Design the removable cover over the electronics of a robot's elbow joint, 600 a year, proof against splashes and knocks. The housing is 82 mm across and ends on a plane tilted 20°, which crosses the axis 95 mm above the housing's front face and is highest at 0°. Three M3 screws at radius 35.5 mm (0, 120, 240°), with nylon sealing washers, 5.7 mm across and 0.5 mm thick, under their heads, pass through sleeves, 4.5 mm across and 6 mm long, whose lower ends stand at 105.4, 86.0 and 86.0 mm. A foam gasket, 1.5 mm thick, must be squeezed to 1 mm. Inside, a 73 mm circuit board lies at 109 mm, with a notch 9.6 mm wide for each screw, and its plugs and wires rise to 125 mm.

A closed bowl with a slanted rim suits a gravity die casting in A356. Walls of 3 mm resist knocks, and 1.5° of draft on the skirt lets it leave the die. The rim is milled afterwards, 1 mm above the housing's plane.

That gap must not depend on how hard the screws are pulled. Each sleeve enters a 4.6 mm counterbore and stops at its end, which places the cap and sets the gasket's squeeze.

The crest is at 136 mm, and the inside of the dished top at 130 mm, 5 mm over the wires. Drafted ribs inside the wall carry the screws, and the heads' seats lie 6 mm below the crest. The screw holes open inside the gasket, so the washers on these seats must keep the splashes out. On the deep side the screw hole is 38 mm long and only 3.4 mm wide, so it is drilled from both ends.

The ribs must also pass the circuit board's 9.6 mm notches. If each were sized at its own sleeve, those at 120 and 240° would be 8.7 mm wide at the board's height, and with 1.5 mm root radii they would pass the notches' corners by only 0.03 mm, which a casting cannot hold. So all three are as slim as the rib at 0°, 7.7 mm at that height, and their root radii are 1 mm, which leaves 0.6 mm. The wall round the two deep counterbores is then only 1 mm at its thinnest, but the screws' pull goes through the counterbores' ends and not through this wall.

The part in CadQuery (millimetres):

```python
"""Medium cap."""

import math
import cadquery as cq

CAP_WALL, RIB_ROOT = 3, 1  # a larger root would come too near the corners of the board's notches
DRAFT = 1.5
CAP_ANGLES = (0, 120, 240)  # from the branch
CAP_SCREW_INSET = 5.5
CAP_SEAT = 6
BOSS_R = 3.7
SLEEVE, SLEEVE_PLAY, SLEEVE_SUNK = (4.5, 6), 0.1, 2.5  # round each cap screw: it locates the cap on the housing and sets the gasket's squeeze
GASKET_GAP = 1
CLEAR = {3: 3.4}

# Z runs from the housing's front face toward the cap, and the branch points along X.
r = 41  # skin
out = 66  # front face to the branch's axis
cap = 70  # branch's axis to the cap's crest
seam = 29  # branch's axis to the middle of the cap's seam
slant = 20  # of that seam
edge, crest, dish_r, dish = 8, 30, 25, 3  # cap: edge radius, radius of the crest, radius and depth of the dish

boss_r = r - CAP_SCREW_INSET
top = out + cap
seam_rise = r * math.tan(math.radians(slant))
low = out + seam - seam_rise - 3


def polar(r, angle, z=0):
    return cq.Vector(r * math.cos(math.radians(angle)), r * math.sin(math.radians(angle)), z)


def taper(length):
    return length * math.tan(math.radians(DRAFT))


def turned(corners):
    """A round piece from its closed outline of (radius, height). A corner's third size is its fillet."""
    points = [corner[:2] for corner in corners]
    sketch = cq.Sketch().polygon([*points, points[0]])
    for x, y, *size in corners:
        if size:
            sketch = sketch.reset().vertices(cq.selectors.NearestToPointSelector((x, y, 0))).fillet(size[0])
    return cq.Workplane("YZ").placeSketch(sketch.reset()).revolve(360, (0, 0), (0, 1))


def sleeve_seats():
    """Where the three sleeves stand in the housing's bosses."""
    spots = [polar(boss_r, angle) for angle in CAP_ANGLES]
    return [cq.Vector(at.x, at.y, round(out + seam + seam_rise * at.x / r - SLEEVE_SUNK, 1)) for at in spots]


def rib_roots(seat):
    """Picks the edges where the rib at that seat meets the skirt and the crown."""
    def picked(line):
        at = line.Center()
        near = math.hypot(at.x - seat.x, at.y - seat.y) < 2 * BOSS_R
        on_skirt = math.hypot(at.x, at.y) > boss_r + 1
        return near and at.z > low + 1 and (on_skirt or at.z > top - 10)
    return picked


# the room under the crown, with a rib for each screw
room = turned([
    (0, low),
    (r - CAP_WALL, low),
    (r - CAP_WALL - taper(top - CAP_WALL - low), top - CAP_WALL, edge - CAP_WALL),
    (crest + 1, top - CAP_WALL, 2),
    (dish_r + 1, top - dish - CAP_WALL),
    (0, top - dish - CAP_WALL),
])
rib_r = BOSS_R - taper(max(seat.z for seat in sleeve_seats()) - low)  # all as slim as the highest sleeve's rib, to pass the board's notches
for seat, angle in zip(sleeve_seats(), CAP_ANGLES):
    rib = (
        cq.Workplane(cq.Plane(origin=(seat.x, seat.y, low - 1), xDir=polar(1, angle), normal=(0, 0, 1)))
        .center(CAP_SCREW_INSET / 2, 0)
        .slot2D(CAP_SCREW_INSET + 2 * rib_r, 2 * rib_r)
        .extrude(top - low + 1, taper=-DRAFT)
    )
    room = room.cut(rib)
    room = room.edges().filter(rib_roots(seat)).fillet(RIB_ROOT)

# a drafted skirt under that crown, cut off at the slanted seam
part = turned([
    (0, low),
    (r, low),
    (r - taper(top - low), top, edge),
    (crest, top, 3),
    (dish_r, top - dish, 3),
    (0, top - dish),
]).cut(room)

turn = math.radians(slant)
seam_plane = cq.Plane(
    origin=(0, 0, out + seam),
    xDir=(math.cos(turn), 0, math.sin(turn)),
    normal=(-math.sin(turn), 0, math.cos(turn)),
)
part = part.cut(cq.Workplane(seam_plane).workplane(offset=GASKET_GAP).rect(4 * r, 4 * r).extrude(-4 * r))

# screw holes from the crown, sleeve holes from the seam
part = (
    part.copyWorkplane(cq.Workplane("XY", origin=(0, 0, top)))
    .pushPoints([(seat.x, seat.y) for seat in sleeve_seats()])
    .cboreHole(CLEAR[3], 6, CAP_SEAT)
)
for seat in sleeve_seats():
    part = part.cut(
        cq.Workplane("XY", origin=seat.toTuple()).circle((SLEEVE[0] + SLEEVE_PLAY) / 2).extrude(SLEEVE[1])
    )

result = part
```
